Two batteries, 20 kg together, stand side by side against the front wall of a mower's electrics box, and this part keeps them there on a 40° slope, where they push rearward with 130 N at about 85 mm height. With x rearward from that wall, y from the middle and z up from the floor, the batteries are 77 mm deep (give or take 2), 534 mm wide and 170 mm high; the floor has slots for M6 screws at x 121, y ±200 that allow 3 mm either way and are reached only from below, and a 9 mm wide nut stands on it at x 98, y 0. Its two 8 mm drain holes at x 131, y ±100 must stay open. The part also carries a control case on four M5 studs, 256 by 90 mm apart and centred at z 77. The box can be damp; build 300 a year.

An angle does both jobs: its foot is screwed to the floor, and its upright bears on the batteries in front and holds the control case behind. It is 2 mm DC01, laser-cut, bent once and zinc plated against damp.

The foot has pressed-in nuts for the two M6 screws, because those are turned from below. The whole part slides along the floor's slots until it touches the batteries, and the 3 mm of travel covers their 2 mm of variation. A 16 mm hole clears the nut on the floor throughout that travel.

The foot ends at x 133, where a straight rear edge would cover 6 of the 8 mm of the floor's two drains, and shut them once the part sits 2 mm further back. So the edge has a notch 16 mm wide and 10 mm deep at y 100 and at y -100. The notches reach forward to x 123, or 126 with the part 3 mm further back, and the drains begin at x 127: both stay open throughout the travel.

The foot is 440 mm wide to reach both screws. Above 22 mm the upright narrows to 280 mm, enough for the case's studs, and it ends at 136 mm.

The upright is most stressed where it narrows: 130 N × 63 mm on a section modulus of 187 mm³ gives 44 MPa, which 2 mm sheet takes without a rib.

The part in CadQuery (millimetres):

```python
"""Battery stop. Keeps the batteries against the box's front wall (the bulkhead), and carries the control case.
x counts from the mower's origin, which puts that wall's face at BOX_X = 331; z = 0 is the top of the floor."""

import cadquery as cq

SIDES = (-1, 1)
BOX_T = 2
PLATE = 3
CLINCH_HOLE = {4: 5.4, 5: 6.4, 6: 8.7}
BUMPER_Z = 193
BULKHEAD_X, FLOOR_Z = 328, 183
BOX_X = BULKHEAD_X + PLATE
DRAINS = [(462, y) for y in (-100, 100)]  # the floor's drain holes near this part, 8 mm wide
CURTAINS = ((-486, BUMPER_Z, 1), (458, FLOOR_Z, -1))  # two rails under the mower: x, z and the way to the screws; the second one's middle screw has its nut on the box's floor
RAIL_SCREW_X = 29
BATTERY = (77, 267, 170)
BATTERY_STOP = (452, 200)
STOP_PLATE = (280, 136)
CASE_Z = 263
CASE_STUDS = (256, 90)

(x, y), back, (wide, high) = BATTERY_STOP, BOX_X + BATTERY[0], STOP_PLATE
bend = 2 * BOX_T  # outer radius

# the bent sheet: a foot on the floor and an upright plate
stop = (
    cq.Workplane("XZ")
    .moveTo(x + 12, 0)
    .lineTo(back + bend, 0)
    .tangentArcPoint((back, bend), relative=False)
    .lineTo(back, high)
    .lineTo(back + BOX_T, high)
    .lineTo(back + BOX_T, bend)
    .tangentArcPoint((back + bend, BOX_T), relative=False)
    .lineTo(x + 12, BOX_T)
    .close()
    .extrude(y + 20, both=True)
)

# the plate is narrower than the foot
for s in SIDES:
    stop = stop.cut(
        cq.Workplane("YZ", origin=(back, 0, 0))
        .moveTo(s * wide / 2, high)
        .lineTo(s * wide / 2, 22 + 10)
        .tangentArcPoint((s * (wide / 2 + 10), 22), relative=False)
        .lineTo(s * (y + 20), 22)
        .lineTo(s * (y + 20), high)
        .close()
        .extrude(BOX_T)
    )

# holes for the control case's studs
stop = stop.cut(
    cq.Workplane("YZ", origin=(back, 0, CASE_Z - FLOOR_Z - PLATE))
    .rarray(*CASE_STUDS, 2, 2)
    .circle(5 / 2)
    .extrude(BOX_T)
)

stop = stop.cut(
    cq.Workplane("XY")
    .pushPoints([(x, s * y) for s in SIDES])
    .circle(CLINCH_HOLE[6] / 2)
    .extrude(BOX_T)
)
stop = stop.cut(  # room for the nut that stands on the floor
    cq.Workplane("XY")
    .center(CURTAINS[1][0] - RAIL_SCREW_X, 0)
    .circle(16 / 2)
    .extrude(BOX_T)
)
stop = stop.cut(  # notches in the foot's rear edge keep the drains open, wherever the part sits in its travel
    cq.Workplane("XY")
    .pushPoints(DRAINS)
    .rect(16, 16)
    .extrude(BOX_T)
    .edges("|Z")
    .fillet(3)
)

result = stop
```
